This piece stands still in a lathe tailstock and carries a revolving head. Distances are in mm from its tail end.

- Morse taper 3 socket: Ø23.825 at 81, narrowing 0.0502 per mm towards the tail. A screw ejects the piece by its tail.
- Turning cap, bore Ø26, from 86. Lip seal for a 25 shaft, 87.5 to 94.5.
- Taper roller inner ring, bore 25, 96.5 to 111.5. It comes on from the tail; a puller must reach behind it.
- Thrust washer, bore 25, 5.1 thick, rear face at 114.5, balls on Ø36. It comes on from the nose.
- Needles, 131.7 to 144.3 in a cup from 130, run directly on Ø20 and need 58 HRC. The head's floor is at 147.5.

Loads: 5.03 kN across at 138, 1.5 kN opposing it at 108.5, and up to 6.4 kN thrust on the washer. Make 3,000 a year.

The needles need a hard raceway and the quill end needs toughness, so I choose 16MnCr5, turned from bar, case hardened and ground between centres.

Bending peaks at the socket mouth: (5,030 × 57 − 1,500 × 27.5) / 1,328 mm³ = 185 MPa, safe for the core.

A solid Ø39 × 3 collar separates the two 25 mm bearings. Its front face is flat to Ø38.4, because bearing makers ask for a shoulder of at least Ø38 behind this washer. A Ø37 collar would be flat only to Ø36.4, just past the ball circle and 1.6 short. A 2 mm chamfer at its back narrows the rear face to Ø35 and lets puller knives in. The ring seats are Ø25.01 for a light press. The seal land is Ø24.95, so the inner ring slides over it freely.

The needle journal is Ø19.995, and its undercut ends at 131, before the needles begin. The spindle stops at 146, clear of the head's floor. The tail is Ø18, so ejector dents stay below the taper. Both ends have centre holes for grinding.

The part in OpenSCAD (millimetres):

```openscad
// Shank.

$fn = 96;

REAR_BORE = 25;
REAR_W = 15;
FRONT_BORE = 20;
FRONT_W = 16;
THRUST_BORE = 25;
THRUST_H = 15;
SNUG = 0.01;  // interference of the rear inner ring (k5) and the shaft washer (j6); both lie against the collar
NEEDLE_PLAY = 0.005;  // the front journal is ground to suit the needles of the pressed-in cup
// DIN 509 E, where the grinding wheel runs out
UNDERCUT_W = 2.5;
UNDERCUT_DEPTH = 0.3;
UNDERCUT_RAMP = 1.1;
// under the thin shaft washer
SHORT_UNDERCUT_W = 1.3;
SHORT_UNDERCUT_RAMP = 0.4;
CORNER_R = 0.6;
CHAMFER = 0.5;
EDGE_BREAK = 0.3;
// on the spindle, between rear bearing and thrust bearing
COLLAR_D = 39;  // less its edge break, it backs the thrust washer past the 38 that bearing makers ask for
COLLAR_T = 3;
THRUST_Z = REAR_W + COLLAR_T;  // from HEAD_Z, where the rear bearing begins
THRUST_FLOOR = THRUST_Z + THRUST_H;
FRONT_Z = THRUST_FLOOR + 0.5;
SHIM = 0.5;  // between the turning cap's flange and the head; 0.35 to 0.75, ground 0.01 thinner than the gap at which the end play is gone, for about 600 N of preload
FLANGE_T = 10;
REAR_SEAT_Z = FLANGE_T + SHIM;
// Morse taper 3, ISO 296 / DIN 228
GAUGE_D = 23.825;
GAUGE_Z = 81;
TAPER = 0.0502;
TAPER_END = GAUGE_Z + 5;
TAIL_D = 18;
TAIL_L = 8;
TAIL_R = 3;
TAPER_START = 10;
TAPER_SMALL_D = GAUGE_D - TAPER * (GAUGE_Z - TAPER_START);
TAPER_BIG_D = GAUGE_D + TAPER * (TAPER_END - GAUGE_Z);
// h11 for the seal; the rear inner ring passes over it freely
LAND_D = REAR_BORE - 0.05;
LAND_Z = TAPER_END + 1;
HEAD_Z = TAPER_END + REAR_SEAT_Z;
LAND_END = HEAD_Z - 1;
COLLAR_Z = HEAD_Z + REAR_W;
END_CHAMFER = 1;  // leads the spindle into the needles
COLLAR_CHAMFER = 2;  // lets a puller's knives behind the rear inner ring
REAR_JOURNAL_D = REAR_BORE + SNUG;
STEP_Z = HEAD_Z + THRUST_FLOOR - 1;
SHANK_L = HEAD_Z + FRONT_Z + FRONT_W;
JOURNALS = [  // diameter, shoulder, end, width and ramp of the undercut, chamfer
    [THRUST_BORE + SNUG, HEAD_Z + THRUST_Z, STEP_Z, SHORT_UNDERCUT_W, SHORT_UNDERCUT_RAMP, CHAMFER],
    [FRONT_BORE - NEEDLE_PLAY, STEP_Z, SHANK_L, UNDERCUT_W, UNDERCUT_RAMP, END_CHAMFER],
];
// DIN 332 A at both ends
CENTRE_D = 2.5;
CENTRE_MOUTH = 5.3;
CENTRE_DEPTH = 5;

ARC_STEPS = 16;
eps = 0.01;

// Points of an arc of radius r about c, from angle a to angle b
function arc(c, r, a, b) =
    [for (i = [0:ARC_STEPS]) let (t = a + (b - a) * i / ARC_STEPS) c + r * [cos(t), sin(t)]];

// Outline of a journal, from its shoulder up to its chamfered end
function journal(d, shoulder, end, width, ramp, lead) =
    let (root = d / 2 - UNDERCUT_DEPTH)
    concat(
        arc([root + CORNER_R, shoulder + CORNER_R], CORNER_R, 270, 180),
        [[root, shoulder + width - ramp], [d / 2, shoulder + width],
         [d / 2, end - lead], [d / 2 - lead, end]]
    );

module profile() {
    root = REAR_JOURNAL_D / 2 - UNDERCUT_DEPTH;
    polygon(concat(
        // Tail, taper, seal land, rear journal with its undercut, collar
        [[0, 0]],
        arc([TAIL_D / 2 - TAIL_R, TAIL_R], TAIL_R, 270, 360),
        [[TAIL_D / 2, TAIL_L], [TAPER_SMALL_D / 2, TAPER_START], [TAPER_BIG_D / 2, TAPER_END],
         [LAND_D / 2, LAND_Z], [LAND_D / 2, LAND_END], [REAR_JOURNAL_D / 2, HEAD_Z],
         [REAR_JOURNAL_D / 2, COLLAR_Z - UNDERCUT_W], [root, COLLAR_Z - UNDERCUT_W + UNDERCUT_RAMP]],
        arc([root + CORNER_R, COLLAR_Z - CORNER_R], CORNER_R, 180, 90),
        [[COLLAR_D / 2 - COLLAR_CHAMFER, COLLAR_Z], [COLLAR_D / 2, COLLAR_Z + COLLAR_CHAMFER],
         [COLLAR_D / 2, COLLAR_Z + COLLAR_T - EDGE_BREAK], [COLLAR_D / 2 - EDGE_BREAK, COLLAR_Z + COLLAR_T]],
        // Journal of the shaft washer and raceway of the needles, each undercut at its shoulder
        [for (j = JOURNALS) each journal(j[0], j[1], j[2], j[3], j[4], j[5])],
        [[0, SHANK_L]]
    ));
}

// Centre hole, drilled upwards from z = 0
module centre_hole() {
    translate([0, 0, -eps]) {
        cylinder(d = CENTRE_D, h = CENTRE_DEPTH + eps);
        cylinder(r1 = CENTRE_MOUTH / 2 + eps * tan(30), r2 = 0, h = CENTRE_MOUTH / 2 / tan(30) + eps);
    }
}

difference() {
    rotate_extrude() profile();
    // Centre holes
    centre_hole();
    translate([0, 0, SHANK_L]) rotate([180, 0, 0]) centre_hole();
}
```
